Pressing this part with a thumb frees a 4 mm tube from its port.

- Datum: outer face of the port's metal guide; depths run inward. The guide's bore narrows from 6.7 to 5.9 mm over the first 0.7 mm and stays 5.9 mm to 2.8. A groove of 6.7 mm runs from 2.8 to 4.3, then 5.9 mm again to the end at 4.7.
- Four spring teeth, 1.3 mm wide at their tips, lie behind the guide. At 5.1 mm diameter they stand 5.3 mm deep. Pushing them 0.8 mm further frees the tube.
- The part goes in from outside, must then stay in, and may travel 1 mm.
- The tube, within 0.1 mm of size, passes through it.
- Thumb force: up to 30 N.
- Room outside the guide: 7 mm long, 14 mm across.
- 5,000 a year.

Everything follows from the guide's groove and the teeth behind it. A sleeve of 5.7 mm runs in the 5.9 mm bore. Hooks of 6.5 mm diameter, 0.5 mm long, catch the groove by 0.3 mm a side. In a groove 1.5 mm long they leave exactly 1 mm of travel, with a stop each way.

Six slits of 0.8 mm let the hooks close as the guide's cone leads them in. They end level with the guide's face, and are narrower than the teeth, so no tooth can drop into one.

At rest the nose is 5.1 mm deep. It moves about 0.2 mm before it meets the teeth, then pushes them 0.8 mm.

The 4.2 mm bore clears the largest tube. It is drafted both ways from the slits' end, for injection moulding in acetal.

Outside is a rounded rim, 9.4 mm across and 1.5 mm thick. Its underside stands 2.2 mm off the guide, so 1.2 mm remains when pressed.

CAD program (CadQuery, mm):

```python
"""Button 4. The nose lies on z = 0 and z runs outward: at rest, the guide's outer face is at z = 5.1."""

import math
import cadquery as cq


class Port:
    def __init__(self, tube, mouth_x, button):
        self.tube = tube  # outside diameter of the push-in tube, ISO 14743
        self.mouth_x = mouth_x  # from the stem's axis
        self.button = button


EDGE = 0.2
DRAFT = 0.6
PORT_4 = Port(4, 17.7, 9.4)
TUBE_PLAY = 0.2  # on the tube's diameter in back ring and button, a side in the socket
GLAND_L = 2.6  # from the barrel's step to the back ring: the seal fills 71 per cent, and stays clear of that ring's gate vestige of up to 0.5
GUIDE_L = 4.7
GUIDE_SUNK = 0.1
GUIDE_LIP_L = 2.8
RING_FLOAT = 0.15  # between guide and back ring, which both stand on shoulders: the grip ring stays free to dish
STRIP = 0.15
TOOTH_ANGLE = 55  # from the ring's plane: a pull on the tube drives the teeth in
TOOTH_ROOT_R = 1.35
TOOTH_BEND = 4 * STRIP
BACK_L = 2.7
BUTTON_OUT = 3.6
BUTTON_H = 1.5
BUTTON_EDGE = 0.4
BUTTON_BLEND = 0.6
BUTTON_R = 0.85
BUTTON_TRAVEL = 1
HOOK_R = 1.25
HOOK_L = 0.5
NOSE_R = 0.55
SPREAD = 0.8  # the part of the button's travel that takes up the grip ring's float and the fingers' give, and lifts the teeth clear of the tube
NOSE_L = 1
SLIT_W = 0.8
SLITS = 6


def tan(degrees):
    return math.tan(math.radians(degrees))


def tooth_depth(r):
    """How far behind the grip ring's face a tooth's flank stands at r outside the tube."""
    angle, bend = math.radians(TOOTH_ANGLE), TOOTH_BEND + STRIP
    return bend * (1 - math.cos(angle)) + (TOOTH_ROOT_R - r - bend * math.sin(angle)) * math.tan(angle)


def stations(port):
    """From the stem's axis: the barrel's shoulders for seal, back ring and guide, and the button's nose."""
    grip = port.mouth_x - GUIDE_SUNK - GUIDE_L
    nose = round(grip - tooth_depth(NOSE_R) + BUTTON_TRAVEL - SPREAD, 1)
    back = grip - STRIP - RING_FLOAT - BACK_L
    return back - GLAND_L, back, grip, nose


def button_length(port):
    return port.mouth_x + BUTTON_OUT - stations(port)[3]


def slit_length(port):
    """The slits end at the guide's face."""
    return button_length(port) - BUTTON_OUT - GUIDE_SUNK


def button_inside(port):
    """(radius, z) of the bore, drafted both ways from the slits' end."""
    bore, waist, length = (port.tube + TUBE_PLAY) / 2, slit_length(port), button_length(port)
    mouth = bore + (length - EDGE - waist) * tan(DRAFT)
    return [(bore + waist * tan(DRAFT), 0), (bore, waist), (mouth, length - EDGE), (mouth + EDGE, length)]


port = PORT_4

r, length = port.tube / 2, button_length(port)
sleeve, hook = r + BUTTON_R, length - BUTTON_OUT - GUIDE_SUNK - GUIDE_LIP_L
points = [(r + NOSE_R, 0), (sleeve, NOSE_L), (sleeve, hook - HOOK_L), (r + HOOK_R, hook - HOOK_L), (r + HOOK_R, hook), (sleeve, hook),
          (sleeve, length - BUTTON_H), (port.button / 2, length - BUTTON_H), (port.button / 2, length), *reversed(button_inside(port))]
section = (
    cq.Sketch()
    .polygon([*points, points[0]])
    .vertices(">X")
    .fillet(BUTTON_EDGE)
    .reset()
    .vertices(cq.selectors.NearestToPointSelector((sleeve, length - BUTTON_H, 0)))
    .fillet(BUTTON_BLEND)
    .reset()
)
part = cq.Workplane("XZ").placeSketch(section).revolve(360, (0, 0, 0), (0, 1, 0))

# Slits, so that the hooks spring through the guide
slits = (
    cq.Workplane("XY")
    .polarArray(sleeve, 180 / SLITS, 360, SLITS)
    .rect(2 * HOOK_R, SLIT_W)
    .extrude(slit_length(port))
)

result = part.cut(slits)
```
